Below each motor of a spraying drone a nozzle hangs on this rod, which also leads its 8 mm hose. Measured down from the rod's upper end, a flexible rubber sleeve of 14 mm bore and 20 mm outside grips the first 22 mm, and the nozzle's 14 mm clamp grips from 90 to 104 mm, with a push-in socket for the hose on the axis just below; the hose arrives from one side under the rubber sleeve and has to get onto the axis above the clamp. The spray tips are 195 mm down and may catch the crop with 50 N sideways. Crop chemicals wet everything, and 1,200 rods go out each year.

Since the hose must end on the rod's axis, the rod is a tube and the hose runs inside it. I saw 104 mm from 6061-T6 tube, 14 mm outside with a 1.5 mm wall; its 11 mm bore passes the 8 mm hose freely. Crop chemicals pit bare aluminium, so the rod is anodised once its slot is milled.

The hose enters through a slot milled in one wall, 8.6 mm wide and 26 long with round ends. It starts 25 mm down, 3 mm below the rubber sleeve, and ends at 51 mm, so the hose has 39 mm to straighten before the clamp.

The slot is the weak place. A 50 N knock at the tips acts about 170 mm below its upper end: 8.5 N m on a slotted section of some 77 mm³ gives about 110 MPa, under half the alloy's yield. Both gripped ends stay full tube, so that adhesive and clamp bear all round.

The part in build123d (millimetres):

```python
"""Drop rod. Its upper end lies at z = -52 and its lower end at z = -156; the slot faces +x."""

from build123d import *

ROD_D, ROD_WALL, ROD_Z, ROD_SLOT_Z = 14, 1.5, (-52, -156), -90
ADD = Mode.ADD
CUT = Mode.SUBTRACT
LOW = (Align.CENTER, Align.CENTER, Align.MIN)
ACROSS = Plane.YZ  # u = y, v = z, along +x


def outline(points):
    """A sketch through corners (u, v) or (u, v, radius)."""
    with BuildSketch(mode=Mode.PRIVATE) as sketch:
        area = sum(a[0] * b[1] - a[1] * b[0] for a, b in zip(points, [*points[1:], points[0]]))
        Polygon(*[p[:2] for p in points][::1 if area > 0 else -1], align=None)
        for u, v, *radius in points:
            if radius and radius[0]:
                fillet(sketch.vertices().sort_by_distance((u, v, 0))[0], radius[0])
    return sketch.sketch.face()


def prism(shape, w0, w1, on=Plane.XY, mode=ADD):
    """Extrudes an outline or a sketch from w0 to w1 along the plane's normal."""
    face = outline(shape) if isinstance(shape, list) else shape
    extrude(on.offset(w0) * face, w1 - w0, dir=on.z_dir, mode=mode)


def slab(u0, u1, v0, v1, w0, w1, r=0, on=Plane.XY, mode=ADD):
    prism([(u0, v0, r), (u1, v0, r), (u1, v1, r), (u0, v1, r)], w0, w1, on, mode)


def discs(d, w0, w1, at=((0, 0),), on=Plane.XY, mode=ADD):
    with Locations(on.offset(min(w0, w1))), Locations(*at):
        Cylinder(d / 2, abs(w1 - w0), align=LOW, mode=mode)


def holes(d, w0, w1, at=((0, 0),), on=Plane.XY):
    discs(d, w0, w1, at, on, CUT)


ROD_SLOT = (8.6, 26)

with BuildPart() as rod:
    discs(ROD_D, *ROD_Z)
    holes(ROD_D - 2 * ROD_WALL, *ROD_Z)
    slab(-ROD_SLOT[0] / 2, ROD_SLOT[0] / 2, ROD_SLOT_Z - ROD_SLOT[1] / 2, ROD_SLOT_Z + ROD_SLOT[1] / 2, 0, ROD_D, ROD_SLOT[0] / 2 - 0.1, ACROSS, CUT)

result = rod.part
```
